Design the screw closure for GL 45 laboratory bottles. It is made 200,000 times a year, one per bottle. All heights are below the glass rim unless stated.

**Neck**
- Right-hand thread, one start, pitch 4 mm, major 44.3 to 45.0 mm, minor 41.6 to 42.3 mm, from 5 to 20.5 mm down.
- Collar 48.4 mm across, from 22.5 mm down.
- Mouth nominally 30 mm, but 29 to 31 mm in use, with a 1.5 mm inner round. The rim outside it is flat.
- A plastic ring covers the rim from 36.4 mm diameter outward. It is 41.8 mm across and stands 1 mm above the rim.

**Duty**
- Tight at 0.1 bar when closed by wet or gloved hands to 1 to 2 N·m.
- Off within 3 turns; vents when slightly loosened, and stays there.
- No loose part that could fall into the liquid.
- Steam at 121 °C, cold store at -20 °C, ethanol, dilute bleach.

With loose liners ruled out, the cap seals with its own material: PP, which is springy and stands the steam. A slender lip with a 20° cone presses 0.15 mm into the mouth's round. Outside it a 0.8 mm seat, 34.8 mm across, lands on the rim. With the seat down, the lip misses a 31 mm mouth, and the seat seals alone; in a 29 mm mouth the lip seals alone. Both ends need testing.

The ceiling is 3 mm above the rim, 2 mm clear of the ring, and the skirt stops 2 mm above the collar. Threads overlap by 10 mm, so the cap frees in 2.5 turns. Half a turn lifts it 2 mm to vent.

At 2 N·m the fingers pull 78 N round the 51 mm grip, hence 40 ribs.

It is injection moulded, gated in the middle of the top and parted at the skirt's foot, away from the seals. The 1.35 mm deep thread is too deep to strip, so the core unscrews.

The model, in build123d:

```python
"""Cap, top up, from the foot of its skirt: the glass rim is at z = 20.5.

HEIGHT (the rim), THREAD_Z1 (the top of the neck's thread) and CAP_Z (the skirt's foot) are heights above the bottle's foot.
"""

import math
from build123d import *

THREAD_D, PITCH = 45, 4  # neck and cap are drawn plain at one size
THREAD_R = THREAD_D / 2
MOUTH_R, TURNS = 15, 2.5
HEIGHT = 138
THREAD_Z1 = 133
MOUTH_EDGE = 1.5  # the round on which the lip seals
CAP_H, BAND_R, BAND_H = 25.5, 26.75, 6.5
SKIRT_R, TOP_EDGE, DRAFT = 25.5, 2.1, 1.2
RIBS, FLUTE_R, FLUTE_DEPTH, RIB_FOOT = 40, 2, 0.7, 0.4
GATE_D, DIMPLE_D, DIMPLE_DEPTH = 1.6, 5, 0.4
ROOF, LEAD_IN_R, LEAD_IN_H, ROOT_FILLET = 2, 24, 4, 0.5
HEADROOM = 3  # from the rim to the ceiling
LIP_CONE, LIP_W, LIP_TIP, LIP_SQUEEZE, LIP_EDGE = 20, 0.8, 0.5, 0.15, 0.2
SEAT_R, SEAT_W, SEAT_SQUEEZE = 17.4, 0.8, 0.1
CEILING = CAP_H - ROOF
CAP_Z = HEIGHT + HEADROOM - CEILING
CAP_THREAD_Z0 = THREAD_Z1 - TURNS * PITCH - CAP_Z


def tan(degrees):
    return math.tan(math.radians(degrees))


def section(profile):
    """The half section through the points of a profile, with its corners rounded."""
    with BuildSketch() as sketch:
        Polygon(*[point[:2] for point in profile], align=None)
        for r, z, radius in (point for point in profile if len(point) == 3):
            fillet(sketch.vertices().sort_by_distance((r, z))[0], radius)
    return Plane.XZ * sketch.face()


draft, cone = tan(DRAFT), math.radians(LIP_CONE)
# The middle of the cone presses into the round of the mouth by the squeeze
seal_r = MOUTH_R + MOUTH_EDGE - (MOUTH_EDGE - LIP_SQUEEZE) * math.cos(cone)
seal_z = HEIGHT - MOUTH_EDGE + (MOUTH_EDGE - LIP_SQUEEZE) * math.sin(cone) - CAP_Z
(tip_r, tip_z), (top_r, top_z) = [(seal_r + dr, seal_z + dr / tan(LIP_CONE)) for dr in (-LIP_W / 2, LIP_W / 2)]
seat_z, seat_root = HEIGHT - SEAT_SQUEEZE - CAP_Z, SEAT_W / 2 + HEADROOM * draft
band = section([(0, 0), (BAND_R, 0), (BAND_R - BAND_H * draft, BAND_H, 0.5), (0, BAND_H)])
skirt = section([
    (0, 0), (SKIRT_R + BAND_H * draft, 0), (SKIRT_R - (CAP_H - BAND_H) * draft, CAP_H, TOP_EDGE),
    (DIMPLE_D / 2, CAP_H), (GATE_D / 2 + DIMPLE_DEPTH, CAP_H - DIMPLE_DEPTH), (GATE_D / 2, CAP_H), (0, CAP_H),  # gate mark
])
inside = section([
    (0, 0), (LEAD_IN_R, 0), (LEAD_IN_R - LEAD_IN_H * draft, LEAD_IN_H, 1),  # plain lead-in
    (THREAD_R, CAP_THREAD_Z0), (THREAD_R, CEILING, ROOT_FILLET),  # thread
    (SEAT_R + seat_root, CEILING, ROOT_FILLET), (SEAT_R + SEAT_W / 2, seat_z, LIP_EDGE),  # seat
    (SEAT_R - SEAT_W / 2, seat_z, LIP_EDGE), (SEAT_R - seat_root, CEILING, ROOT_FILLET),
    (top_r + (CEILING - top_z) * draft, CEILING, ROOT_FILLET), (top_r, top_z), (tip_r, tip_z, LIP_EDGE),  # lip
    (tip_r - LIP_TIP, tip_z, LIP_EDGE), (tip_r - LIP_TIP - (CEILING - tip_z) * draft, CEILING, ROOT_FILLET), (0, CEILING),
])
with BuildPart() as cap:
    revolve(skirt, Axis.Z)
    # Grip: round flutes leave narrow ribs, and run out in the top edge
    with Locations((0, 0, BAND_H)), PolarLocations(SKIRT_R - FLUTE_DEPTH + FLUTE_R, RIBS, start_angle=180 / RIBS):
        Cylinder(FLUTE_R, 2 * CAP_H, rotation=(0, -DRAFT, 0), mode=Mode.SUBTRACT)
    revolve(band, Axis.Z)
    ledge = cap.faces().filter_by(Plane.XY).sort_by(Axis.Z)[1]
    fillet(ledge.inner_wires()[0].edges(), RIB_FOOT)
    revolve(inside, Axis.Z, mode=Mode.SUBTRACT)

result = cap.part
```
